Two mould halves are opened by levers and shut by a spring. One of these cams works each lever, on a shaft that turns at 25 rpm.

- Shaft: hexagon, 17 mm across flats. Datum: its axis. Seen from the front, it turns clockwise, and at 0° two of its flats lie level.
- Right lever: pivot 56 mm to the right and 14 mm up. Its roller, 19 mm in diameter and 9 mm wide, stands 18.25 mm right and 31.6 mm up when the mould is shut. The left lever is its mirror image.
- To open, the lever swings 14.5° outward.
- Timing in degrees of shaft turn: starts to open at 3, open at 72, starts to shut at 240, shut at 304.
- The spring presses the roller on with up to 260 N.
- Thickness: 9 mm at most.
- 400 a year, ideally one design for both sides.

The shut position puts the roller's centre 36.5 mm from the shaft, so the base radius is 27 mm. Swinging the lever by 14.5° brings it to 47 mm, which makes the open radius 37.5 mm. Rise and return are harmonic, so the lever starts and stops without a jerk in speed.

Over that swing the roller moves almost straight away from the shaft. The two rollers also stand 60° apart, which is one flat of the hexagon. So the same cam serves the left lever, set one flat on.

It is milled from pre-hardened 42CrMo4, 7 mm thick. The spring presses hardest with the mould open, and there the track is sharpest where the return starts, about 15.5 mm in radius. At 260 N the line contact comes to about 480 MPa, which this steel takes without a later hardening that could distort the track. The hexagon is broached 17.1 mm across flats and slides onto the shaft; no key is needed.

The part in build123d (millimetres):

```python
"""Mould cam, about the shaft's axis, seen from the front at 0°: x to the right, y up. The heights among the constants are taken from the table, 107 mm under that axis."""

import math
from build123d import *

MOULD_OPENS = 32  # the lever's pin, at LEVER_PIN_AT, moves the mould half outward by so much
FOLLOWER_D = 19
SHAFT_Z = 107
HEX_AF = 17
CAM_R = 27
CAM_T = 7
PIVOT_X = 56
PIVOT_Z = 121
FOLLOWER_RISE = 60  # over the level of the shaft: the left cam is the right one, set one flat on
FOLLOWER_AT = tuple(Vector(CAM_R + FOLLOWER_D / 2, 0).rotate(Axis.Z, FOLLOWER_RISE) + Vector(0, SHAFT_Z))[:2]
LEVER_PIN_AT = (40, 246.5)
MOULD_TIMING = (3, 72, 240, 304)


def swing(pin, travel):
    """The angle, in radians, by which a lever turns to move its pin so far outward."""
    x, z = pin[0] - PIVOT_X, pin[1] - PIVOT_Z
    return math.asin((x + travel) / math.hypot(x, z)) - math.atan2(x, z)


MOULD_SWING = swing(LEVER_PIN_AT, MOULD_OPENS)


def cam_point(angle, timing, full):
    """The point of a cam's track that bears on the right lever's roller when the shaft has turned so far. Rise and return are harmonic."""
    def centre(turn):
        rise, fall = ((min(max(turn, a), b) - a) / (b - a) for a, b in (timing[:2], timing[2:]))
        lever = math.degrees(full) * (math.cos(math.pi * fall) - math.cos(math.pi * rise)) / 2
        roller = Vector(FOLLOWER_AT[0] - PIVOT_X, FOLLOWER_AT[1] - PIVOT_Z).rotate(Axis.Z, -lever) + Vector(PIVOT_X, PIVOT_Z - SHAFT_Z)
        return roller.rotate(Axis.Z, turn)
    ahead = (centre(angle + 0.01) - centre(angle - 0.01)).normalized()
    return centre(angle) + ahead.rotate(Axis.Z, 90) * FOLLOWER_D / 2, ahead


timing = MOULD_TIMING
full = MOULD_SWING

point = lambda angle: cam_point(angle, timing, full)
with BuildPart() as part:
    with BuildSketch():
        with BuildLine():
            for a, b in (timing[:2], timing[2:]):
                Spline(*(point(a + (b - a) * k / 12)[0] for k in range(13)), tangents=(point(a)[1], point(b)[1]))
            for a, b in (timing[1:3], (timing[3], timing[0] + 360)):
                ThreePointArc(*(point(t if t <= 360 else t - 360)[0] for t in (a, (a + b) / 2, b)))
        make_face()
        RegularPolygon((HEX_AF + 0.1) / 2, 6, major_radius=False, mode=Mode.SUBTRACT)
    extrude(amount=CAM_T)

result = part.part
```
